A robot's cast base has an open drum with a moving cable loop inside. This part closes the rear half of it. Datum: the drum's axis and the floor, with 0° to the rear.

- The posts have an outer radius of 266 mm. The foot's top is at z 30, the underside of the ring above at z 346.
- M6 threads in the posts at ±85.5°, z 71 and z 305.
- M20 anchors hold the foot to the floor, at radius 296 mm. Four of them stand in the rear half, at ±51° and ±69°, with their washers and nuts on seats at z 27.
- A cast pad for the cable boxes sticks out to the rear, 220 mm wide, from z 120 to z 280. The boxes go on afterwards.
- A second cover closes the front half, up to ±90°.
- It goes on and off from behind, with the robot standing in place.
- It carries no load but a knock from a boot or a trolley. Factory hall, splashes.
- 1,500 a year.

A knock is the only load, so 1.5 mm DC01 sheet is enough. It is laser-cut flat with all its openings, rolled to an inside radius of 266 mm so that it lies on the posts, and powder coated. No forming tool is needed.

The cover spans 179°. Being just short of a half circle, it goes over the posts from behind without being sprung open, and it stays clear of the front half. The sheet runs from z 57 to z 344.

The lower edge is set by the anchors. Washer, nut and thread end reach about z 53 (27 + 3 + 18 + 5), so an edge just above the foot, at z 31, would run into all four rear anchors, 22 mm too low, and the ring would stop it from being lifted over them. At z 57 the sheet passes 4 mm above them. A 2 mm rubber strip, glued to the outside from z 72 down and cut clear of the lower screw heads, hangs to z 31 and bends over the anchors. It is a piece of its own, so the model shows the sheet without it.

At the ring 1 mm would be too little as well, for that face is as cast and can lie 2 mm off. The top edge at z 344 leaves 2 mm to the ring and laps the openings between the posts, which end at z 342 and are as cast too, by 2 mm, so it stands the error both ways.

The window spans ±25.5° and z 117 to 283. At this radius its edges lie 114.5 mm from the middle, so the 110 mm half width of the pad has 4.5 mm at each side, and 3 mm above and below. That takes up the casting's tolerance.

Four 7 mm holes give the M6 screws half a millimetre all round, for errors in rolling.

The part in build123d (millimetres):

```python
"""Rear drum cover."""

import math
from build123d import *

def polar(radius, angle):
    return radius * math.cos(math.radians(angle)), radius * math.sin(math.radians(angle))


def radial(radius, angle, z=0):
    """A plane that faces away from the z axis, with its y upward."""
    return Plane((*polar(radius, angle), z), (*polar(1, angle + 90), 0), (*polar(1, angle), 0))


CENTRE = [(0, 0)]
DRUM_R, DRUM_THICK, DRUM_Z, DRUM_HALF = 266, 1.5, (57, 344), 89.5  # the sheet passes over the anchors; a rubber strip, not drawn, hangs to z 31
DRUM_SCREWS = [(s * (DRUM_HALF - 4), z) for s in (-1, 1) for z in (71, 305)]  # at the posts' threads
BOX_Z = 200
BOX_HEIGHT = 160
WINDOW_HALF, WINDOW_Z = 25.5, (BOX_Z - BOX_HEIGHT / 2 - 3, BOX_Z + BOX_HEIGHT / 2 + 3)  # in the rear cover


def spun(outside, inside=(), plane=Plane.XY):
    """The solid of a turned profile about the plane's z."""
    points = list(outside) + (list(inside)[::-1] or [(0, outside[-1][1])])
    if not inside or inside[0][0] == 0:
        points.append((0, outside[0][1]))
    return plane * Solid.revolve(Face(Wire.make_polygon([(d / 2, 0, z) for d, z in points])), 360, Axis.Z)


def drill(points, d, z0, z1, plane=Plane.XY):
    add([plane.location * Pos(p) * spun([(d, z0), (d, z1)]) for p in points], mode=Mode.SUBTRACT)


def sector(r0, r1, z0, z1, start, angle, mode=Mode.ADD):
    face = Face(Wire.make_polygon([(*polar(r, start), z) for r, z in ((r0, z0), (r1, z0), (r1, z1), (r0, z1))]))
    revolve(face, Axis.Z, angle, mode=mode)


def make_front_drum_cover():
    with BuildPart() as cover:
        sector(DRUM_R, DRUM_R + DRUM_THICK, *DRUM_Z, -DRUM_HALF, 2 * DRUM_HALF)
        for a, z in DRUM_SCREWS:
            drill(CENTRE, 7, -1, 3, radial(DRUM_R, a, z))
    return cover.part


with BuildPart() as cover:
    add(make_front_drum_cover())
    sector(DRUM_R - 1, DRUM_R + 3, *WINDOW_Z, -WINDOW_HALF, 2 * WINDOW_HALF, Mode.SUBTRACT)

result = cover.part
```
